A guitar's neck is bolted to its body, and this piece between them sets the neck's angle. Heights are below the fingerboard's underside.

- Heel face: flat, from 13.5 to 80 mm down, narrowing from about 55 to 36 mm. Above 13.5 mm the neck's tongue reaches into the body and lies on a shim of its own, 1.5 mm thick and 76 mm long. The neck bears on these two shims alone. One M6 bolt, in a 7 mm hole in the body, holds the tongue down.
- The heel sits in a pocket 2 mm deep in the body's side and normally enters it by 1 mm. The piece must stay hidden.
- Two M6 bolts pass through at 42 and 66 mm.
- The strings press the neck against the body with 1,060 N.
- The nut is 316 mm from the joint, and the joint lies halfway along the strings. A repairer must be able to correct the string height there in steps of about 0.2 mm with hand tools.

Yearly need: 400, plus spares.

The repairer needs something that can be sanded to a slight wedge, so the shim is mahogany: easy to sand, and firm enough for the load. Over about 3,000 mm² the string pull averages under 0.4 MPa.

At 1 mm thick it fills what the heel leaves of the pocket. It can be anything from 0.3 to 1.7 mm thick and stay hidden in the pocket. But the neck shifts along the strings with it, and the tongue's bolt has only 0.5 mm of play each way: below 0.5 or above 1.5 mm, the bolt's hole in the body must be filed longer. And already below 0.75 mm the rounded corners at the tongue's root strike the mouth of its slot in the body, whose two side edges must then be bevelled by 1 mm. A taper of 0.1 mm over its 66.5 mm height tilts the neck enough to move the nut by 0.48 mm, and so the strings over the joint by 0.24 mm. That is a step that sandpaper can hold. The tongue's shim must be sanded to the same angle, 0.11 mm over its 76 mm, or the bolted tongue holds the neck back.

The outline copies the heel's face, so the neck bears over the full area. The bolt holes are 8 mm, loose round M6, because the bolts only clamp and must not steer the neck. It is cut flat from thin sheet.

CAD program (OpenSCAD, mm):

```openscad
// Heel shim.

$fn = 96;

HEEL_END = -80;
TONGUE_T = 12;
HEEL_SHIM_T = 1; TONGUE_SHIM_T = 1.5;  // the neck bears on these alone; the heel's may be 0.3 to 1.7 and stay hidden in its pocket
BOLTS_Z = [-42, -66];
BOLT_HOLE = 7;
eps = 0.01;

// Half width of the carved heel where it meets the side, and the height there
HEEL_SIDE = [
    [27.859, -TONGUE_T - TONGUE_SHIM_T],
    [27.353, -17.744],
    [26.930, -21.15],
    [26.491, -24.56],
    [25.654, -30.744],
    [24.795, -36.72],
    [23.909, -42.554],
    [22.991, -48.34],
    [22.042, -54],
    [21.099, -59.665],
    [20.607, -62.85],
    [20.233, -65.4],
    [19.845, -68.3],
    [19.491, -71.15],
    [19.203, -73.4],
    [18.916, -75.7],
    [18.632, -78],
    [18.378, HEEL_END]
];

// The face with which the heel goes into the side, below the tongue and its shim.
module heel_outline() {
    last = len(HEEL_SIDE) - 1;
    polygon(concat(
        HEEL_SIDE,
        [for (i = [last:-1:0]) [-HEEL_SIDE[i][0], HEEL_SIDE[i][1]]]
    ));
}

module bolt_holes() {
    for (z = BOLTS_Z)
        translate([0, z, -eps])
            cylinder(r = BOLT_HOLE / 2 + 0.5, h = HEEL_SHIM_T + 2 * eps);
}

// The two shims are sanded to the taper that sets the neck's angle; drawn flat
difference() {
    linear_extrude(height = HEEL_SHIM_T)
        heel_outline();
    bolt_holes();
}
```
